Two of these walls, 40 mm apart, hold a soccer robot's two shooting coils. One design must serve front and rear. Datum: centre line, heights above the carpet.
- Stands on the robot's floor at 10. A capacitor holder rests on top at 40.4.
- Two cheeks between the walls have M3 threads at x ±22, heights 19.5 and 32.
- Upper coil former: spigot 12.92 across, 6 long, at height 29.
- Lower coil former: its ends, 33 wide and reaching up to height 15.25, pass under the wall and must be kept down.
- Behind the rear wall, round the spigot: a return spring, 15 outside, within a rubber buffer, 16 inside and 22 outside. The buffer must stop the plunger before the spring closes.
- A shot without a ball drives 2.2 J forwards into that buffer.
- Two more rubber buffers, 9.5 wide, are glued to the rear wall's back at x ±19.2, heights 10.1 to 15.1. They stop the lower coil's plunger, which brings 1.9 J forwards.
- Two rubber pads press the front wall at x ±18, height 38, with 120 N each.
- 24 a year.

Making both walls alike halves the set-ups, so each carries the spring's seat although only the rear one uses it. They are milled from both sides out of 6061-T6.

The wall is 6 mm thick, the length of the spigot, and 50 wide, which leaves 3 mm outside the cheeks' screw axes. A blow pushes the rear wall forwards onto the cheeks, so it closes the joint and does not pull on the screws.

The 13 mm hole centres the upper coil former. Round it lies a seat 15.6 across and 2.5 deep. Sinking the spring there gives the buffer 2.5 mm more travel before the coils close, and the 16 mm buffer still stands on the full face.

Below, a notch 33.5 wide and 5.45 high fits over the lower former with 0.2 mm above it, and holds it down without a screw. Legs 8.25 wide remain on either side. On the rear wall they back 7.2 mm of each lower buffer's 9.5; nearly all the rest bears on the former's end.

The part in build123d (millimetres):

```python
"""Kicker wall. Drawn in the robot's (x, z). Both walls are alike; the rear one seats the kick spring."""

from build123d import *

CLEAR = {2: 2.2, 2.5: 2.7, 3: 3.2, 4: 4.3}
DECK_T = 3
BASE_Z = 7
FLOOR = BASE_Z + DECK_T  # the face that everything in the chassis stands on
KICK_Z = 29
CHIP_Z = 12.2
WALL_T = 6
WALL_HALF = 25
WALL_TOP = 40.4
CHEEK_X = WALL_HALF - WALL_T / 2
CHEEK_SCREWS_Z = (19.5, 32)
BOBBIN_SPIGOT_D = 13
KICK_SEAT_D, KICK_SEAT_DEPTH = 15.6, 2.5  # the spring is sunk into the wall, so that the buffer stops a shot before its coils close
SLAB_W = 27
SLAB_T = 4
SLAB_PLAY = 0.25
SLAB_TUBE = 0.8
BOBBIN_FOOT_HALF = 16.5
HIGH = (Align.CENTER, Align.CENTER, Align.MAX)


def span(x0, x1, y0, y1, radius=0, mode=Mode.ADD):
    with Locations(((x0 + x1) / 2, (y0 + y1) / 2)):
        if radius:
            RectangleRounded(abs(x1 - x0), abs(y1 - y0), radius, mode=mode)
        else:
            Rectangle(abs(x1 - x0), abs(y1 - y0), mode=mode)


def bore(d, depth):
    Cylinder(d / 2, depth, align=HIGH, mode=Mode.SUBTRACT)


def facing(x, y, z, way):
    """A place on a face whose outward normal is way."""
    return Location(Plane(origin=(x, y, z), z_dir=way))


WALL_SCREWS = [(s * CHEEK_X, z) for s in (1, -1) for z in CHEEK_SCREWS_Z]
SLOT_SIZE = (SLAB_W + 2 * SLAB_PLAY, SLAB_T + 2 * SLAB_PLAY)
TUBE_SIZE = tuple(v + 2 * SLAB_TUBE for v in SLOT_SIZE)


def kicker_wall_sketch():
    with BuildSketch() as wall:
        span(-WALL_HALF, WALL_HALF, FLOOR, WALL_TOP)
        span(-BOBBIN_FOOT_HALF - 0.25, BOBBIN_FOOT_HALF + 0.25, FLOOR - 5, CHIP_Z + TUBE_SIZE[1] / 2 + 0.2, 1.6, mode=Mode.SUBTRACT)
    return wall.sketch


with BuildPart() as part:
    extrude(kicker_wall_sketch(), WALL_T)
    with Locations((0, KICK_Z)):
        Hole(BOBBIN_SPIGOT_D / 2)
    with Locations(facing(0, KICK_Z, 0, (0, 0, -1))):
        bore(KICK_SEAT_D, KICK_SEAT_DEPTH)
    with Locations(*WALL_SCREWS):
        Hole(CLEAR[3] / 2)

result = part.part
```
